- Covers the centre of a small robot's drive wheel, yet leaves the wheel nuts in sight for checking.
- Datum: the hub's flat end, 65.8 mm across, with an M5 thread on the axis; outboard positive.
- Four domed nuts, 18.5 mm across corners, stand on a 90 mm circle and reach +13.
- Screw heads on the wheel's disc stay below −5. The tyre's valve comes within 85 mm of the axis.
- A decorative cross snaps into the middle and hides the screw. Its plug is 15.5 mm across, with barbs of 17.2 that catch under a ledge at +26. Two 5 mm pegs, 30 mm from the axis at 45° and 225° from a nut, stop it turning; they reach down to +28.
- Turns at 107 rpm in mud and sun. 120 a year.

The ledge for the snap is an undercut, and 120 a year don't pay for a mould with a core to release it. So the cap is sintered from PA12 powder and dyed, with its open side down.

It is a hollow shell with walls of 2 to 2.5 mm, thinnest round the inner ends of its pockets, 36 mm high, with an eight-lobed outline within 80 mm of the axis. That leaves 5 mm to the valve.

A 24 mm post in the middle stands on the hub. Its 4 mm floor takes the M5 screw; above that the bore is 18.4 mm, and it narrows to 16 mm at +26 to form the ledge.

Four wedge-shaped pockets drop to +21, above the nuts, and a 24 mm well in each shows the nut. Two 5.5 mm holes take the cross's pegs with 0.25 mm of play all round.

CAD program (CadQuery, mm):

```python
"""Wheel cap. Stands on the hub's pilot; the wheel nuts show in its four wells."""

import math
import cadquery as cq

CLEAR = {3: 3.4, 4: 4.5, 5: 5.5, 6: 6.6, 8: 9, 10: 11}
STUD_R = 45
CAP_R, CAP_TOP_R, CAP_LOBES, CAP_WAIST, CAP_WALL = 80, 74, 8, 3, 2.5
CAP_SKIRT, CAP_H, CAP_POCKET_Z, CAP_WELL_D = 22, 36, 21, 24
CAP_POST_D = 24
CAP_MOUTH_D = 16
CAP_FLOOR = 4
CAP_LEDGE = CAP_H - 10
PEG_D = 5
PEG_R = 30
CROSS_PLAY = 0.25
DOME_R = (CAP_TOP_R**2 + (CAP_H - CAP_SKIRT) ** 2) / (2 * (CAP_H - CAP_SKIRT))


def polar(r, degrees):
    return r * math.cos(math.radians(degrees)), r * math.sin(math.radians(degrees))


def turned(outline):
    """A round piece, from the (radius, z) corners of its half section."""
    return cq.Workplane("XZ").polyline(outline).close().revolve(360, (0, 0, 0), (0, 1, 0))


def bores(points, r):
    """Round cutters that pass right through the cap."""
    return cq.Workplane("XY", origin=(0, 0, -1)).pushPoints(points).circle(r).extrude(CAP_H + 2)


STUDS = [polar(STUD_R, 90 * k) for k in range(4)]


def dome(raised=0.0):
    """All that lies under the cap's crown, or under a face parallel to it."""
    return cq.Workplane("XY", origin=(0, 0, CAP_H - DOME_R)).sphere(DOME_R + raised)


def lobed(r, z):
    turn = 360 / CAP_LOBES
    outline = cq.Workplane("XY").moveTo(*polar(r, -turn / 2))
    for k in range(CAP_LOBES):
        outline = outline.sagittaArc(polar(r, turn * (k + 0.5)), CAP_WAIST / 2)
    sketch = cq.Sketch().face(outline.wire().val()).vertices().fillet(10)
    return sketch.moved(cq.Location(cq.Vector(0, 0, z)))


def cap_pockets(grown=0.0):
    pocket = (
        cq.Workplane("XY", origin=(0, 0, CAP_POCKET_Z - grown))
        .polyline([(10 - 2 * grown, 0), (CAP_R + 5, -39 - grown), (CAP_R + 5, 39 + grown)])
        .close()
        .extrude(CAP_H)
        .edges("<X")
        .fillet(11 + grown)
    )
    pair = pocket.union(pocket.rotate((0, 0, 0), (0, 0, 1), 180))
    return pair.union(pair.rotate((0, 0, 0), (0, 0, 1), 90))


PEGS = [polar(PEG_R, 45), polar(PEG_R, 225)]

lean = (CAP_R - CAP_TOP_R) / CAP_SKIRT
room = (
    cq.Workplane("XY")
    .placeSketch(*[lobed(CAP_R - CAP_WALL - lean * z, z) for z in (-0.5, CAP_H + 1)])
    .loft(ruled=True)
    .intersect(dome(-CAP_WALL))
    .cut(cap_pockets(CAP_WALL))
    .cut(bores(STUDS, CAP_WELL_D / 2 + CAP_WALL))
    .cut(bores([(0, 0)], CAP_POST_D / 2))
)

mouth = CAP_MOUTH_D / 2
cap = (
    cq.Workplane("XY")
    .placeSketch(*[lobed(CAP_R - lean * z, z) for z in (0, CAP_H + 2)])
    .loft(ruled=True)
    .intersect(dome())
    .cut(cap_pockets())
    .cut(room)
    .cut(bores(STUDS, CAP_WELL_D / 2))
    .cut(turned([(0, 0), (CLEAR[5] / 2, 0), (CLEAR[5] / 2, CAP_FLOOR), (mouth + 1.2, CAP_FLOOR), (mouth + 1.2, CAP_LEDGE), (mouth, CAP_LEDGE), (mouth, CAP_H), (0, CAP_H)]))
    .cut(bores(PEGS, PEG_D / 2 + CROSS_PLAY))
)

result = cap
```
